Our balancer is an iron can with springs inside and a hard-chromed 50 mm rod coming out of its front plate. Nothing yet guides that rod or keeps dirt out; that is your part.

Measure from the plate's front face. The plate has a 70 mm bore, 42 mm deep, and four M6 threads on an 88 mm circle. Inside the can there is free space for 250 mm back and 140 mm across. In front, the rod's eye comes to within 35 mm of the plate.

The rod strokes 200 mm at up to 0.45 m/s, all day. Side load is at most the balancer's own weight, 750 N. The wiper seal is 50 × 58 × 4 mm. Dealers grease the robot through M10 × 1 plugs, reached from the side here. The air carries dust and weld spatter. Yearly need: 1,000.

A chromed rod under light load and grease suits a plain bearing, so I turn one piece from phosphor bronze hollow bar.

The 50 mm bore is 114 mm long, more than twice the rod's diameter, so the rod can't cock in it. Pressure is only 750 / (50 × 114) = 0.13 MPa. Outside, just the first 38 mm is a close fit in the plate, at 69.96 mm. The rest is 66 mm and enters freely.

The flange is 102 mm across and takes four M6 screws. It is 18 mm thick because the M10 × 1 grease port enters its rim, 8 mm from the plate, with the 4 mm wiper seat in front of it. A 5 mm way leads from the port to the rod. The port lies midway between two screws.

When the eye comes closest, 17 mm still separates it from the flange.

The model, in CadQuery:

```python
"""Rod guide."""

import cadquery as cq

LEAD_IN = 0.8
SLIP = 0.04  # comes off a spigot
CLEAR = 6.6  # for M6
PORT, PORT_PITCH, GREASE_WAY = 10, 1, 5  # grease ports
GUIDE_D = 70
ROD_D = 50
GUIDE_SCREWS = 88
GUIDE_FLANGE = (102, 18)
GUIDE_PORT = 8

(flange, thick), (wiper, width) = GUIDE_FLANGE, (58, 4)
tail, spigot = (GUIDE_D - 4) / 2, (GUIDE_D - SLIP) / 2
rim, bore, seal = flange / 2, ROD_D / 2, wiper / 2
edge = 0.4 * (spigot - tail)  # the step is too low for a full lead-in

# A round body about z; square outside corners are chamfered.
guide = (
    cq.Workplane("XZ")
    .polyline([
        (bore + LEAD_IN, -100),
        (tail - LEAD_IN, -100),
        (tail, -100 + LEAD_IN),
        (tail, -38),
        (spigot - edge, -38),
        (spigot, -38 + edge),
        (spigot, 0),
        (rim - LEAD_IN, 0),
        (rim, LEAD_IN),
        (rim, thick - LEAD_IN),
        (rim - LEAD_IN, thick),
        (seal + LEAD_IN, thick),
        (seal, thick - LEAD_IN),
        (seal, thick - width),
        (bore + LEAD_IN, thick - width),
        (bore, thick - width - LEAD_IN),
        (bore, -100 + LEAD_IN),
    ])
    .close()
    .revolve(360, (0, 0, 0), (0, 1, 0))
)

guide = (
    guide.faces(">Z")
    .workplane(origin=(0, 0, thick))
    .polarArray(GUIDE_SCREWS / 2, 45, 360, 4)
    .hole(CLEAR)
)

# The thread for a taper plug, and a narrower way on from it.
depth, drill = 10, 12
r = (PORT - PORT_PITCH) / 2
port = (
    cq.Workplane("XZ", origin=(rim, 0, GUIDE_PORT))
    .polyline([
        (0, 0),
        (0, PORT / 2),
        (-depth, PORT / 2),
        (-depth, r),
        (-drill, r),
        (-drill - 0.6 * r, 0),
    ])
    .close()
    .revolve(360, (0, 0, 0), (1, 0, 0))
)
grease_way = (
    cq.Workplane("YZ", origin=(rim, 0, GUIDE_PORT))
    .circle(GREASE_WAY / 2)
    .extrude(-28)
)

result = guide.cut(port).cut(grease_way)
```
